- Joins a long drive tube in a robot's forearm to a mitre gear in the wrist, so that the tube can be pushed in from the rear and can grow with heat.
- Datum: the tube's front face, where this part's shoulder lies.
- Tube: 31.71 mm outside, bored to 23.5 mm for 34 mm.
- Gear hub from 16 to 47 mm, with 37 involute grooves, module 0.8, 20°.
- Another shaft, 17 mm across, turns inside and must not touch.
- On its way in, this part passes a bearing of 31.75 mm bore.
- 13 N m at peak, both ways, 2,900 rpm, with small sliding movements.
- 1,000 a year.

Small sliding movements under a reversing load wear soft teeth, and hardening a metre of tube would bend it. So the teeth are on a short piece of their own: 16MnCr5, turned, hobbed, case hardened and ground.

The 37 teeth are 31.2 mm over their tips, which passes the 31.75 mm bearing. They run from 14 to 45 mm, so 29 mm lies in the hub and 2 mm is left for growth. Behind them a neck of 27.5 mm lets the hob run out, and a 3 mm collar forms the shoulder against the tube.

The spigot is 23.53 mm by 32 mm, 0.03 mm over the tube's bore. That presses with about 32 MPa; even half its length holds some 50 N m, four times the peak.

A 19.05 mm bore clears the inner shaft by 1 mm all round and leaves a 4.2 mm wall in the neck. It flares at the rear, so that the inner shaft finds its way in.

The part in FreeCAD (millimetres):

```python
"""A5 spline end."""

import math
import FreeCAD as App
import Part
from FreeCAD import Vector

UP = Vector(0, 0, 1)


def polar(r, angle):
    return r * math.cos(math.radians(angle)), r * math.sin(math.radians(angle))


MITRE_TOE = 22
MITRE_END = 53
SPLINE_M = 0.8
SPLINE_PLAY = 0.03
A5_SPLINE = 37


def outline(corners):
    """A half section through corners (radius, z) or (radius, z, corner radius)."""
    points, stops = [Vector(c[0], 0, c[1]) for c in corners], []
    for k, (corner, p) in enumerate(zip(corners, points)):
        if len(corner) < 3:
            stops.append([p])
            continue
        a, b = (points[k - 1] - p).normalize(), (points[(k + 1) % len(points)] - p).normalize()
        half = a.getAngle(b) / 2
        run = corner[2] / math.tan(half)
        middle = (a + b).normalize() * (corner[2] * (1 / math.sin(half) - 1))
        stops.append([p + a * run, p + middle, p + b * run])
    edges = []
    for stop, after in zip(stops, stops[1:] + stops[:1]):
        if len(stop) == 3:
            edges.append(Part.Arc(*stop).toShape())
        edges.append(Part.LineSegment(stop[-1], after[0]).toShape())
    return Part.Face(Part.Wire(edges))


def spline_d(teeth):
    return SPLINE_M * (teeth + 2)


def spline(teeth, heights, play=0):
    """The outline of an involute spline; heights are in modules from the pitch circle."""
    r = SPLINE_M * teeth / 2
    roll = lambda at: math.acos(min(r * math.cos(math.radians(20)) / at, 1))
    involute = lambda at: math.tan(roll(at)) - roll(at)
    flank = [(at, math.degrees((math.pi * SPLINE_M / 2 - play) / 2 / r + involute(r) - involute(at))) for at in (r + h * SPLINE_M for h in heights)]
    tooth = [(at, -half) for at, half in flank] + flank[::-1]
    return [polar(at, k * 360 / teeth + half) for k in range(teeth) for at, half in tooth]


GEAR_SEAT = MITRE_END - MITRE_TOE
TURNED_LEAD = (0.7, 1.5)
A5_END = (A5_SPLINE, GEAR_SEAT, 23.5, 19.05)  # teeth, long, seat, bore
SPIGOT_L = 32
SPIGOT_TIGHT = 0.03
END_COLLAR = 3
END_NECK = 14


def end_sides(end):
    """The outer and the inner side of a spline end's half section; z = 0 is its shoulder."""
    teeth, length, seat_d, bore = end
    (deep, long), seat, tip, top = TURNED_LEAD, (seat_d + SPIGOT_TIGHT) / 2, spline_d(teeth) / 2, END_NECK + length
    neck = tip - 2.25 * SPLINE_M - 0.05
    outside = [(seat - 0.5, -SPIGOT_L), (seat, long - SPIGOT_L), (seat, 0), (tip, 0), (tip, END_COLLAR), (neck, END_COLLAR, 1), (neck, END_NECK, 1), (tip, END_NECK),
               (tip, top - long), (tip - deep, top)]
    return outside, [(seat - 0.9, -SPIGOT_L), (bore / 2, 6 - SPIGOT_L), (bore / 2, top)]


teeth, long, seat, bore = A5_END

outside, inside = end_sides(A5_END)
# the section starts midway between two teeth, so that no tooth carries the seam
section = outline(outside + inside[::-1]).rotated(Vector(0, 0, 0), UP, 180 / teeth)
body = section.revolve(Vector(0, 0, 0), UP, 360)

base = END_NECK - 2
points = [Vector(x, y, base) for x, y in spline(teeth, (-1.25, 0, 1.1), SPLINE_PLAY)]
core = Part.Face(Part.makePolygon(points + points[:1])).extrude(UP * (long + 2))
gaps = Part.makeCylinder(spline_d(teeth), long + 2, Vector(0, 0, base)).cut(core)

result = body.cut(gaps)
Part.show(result)
```
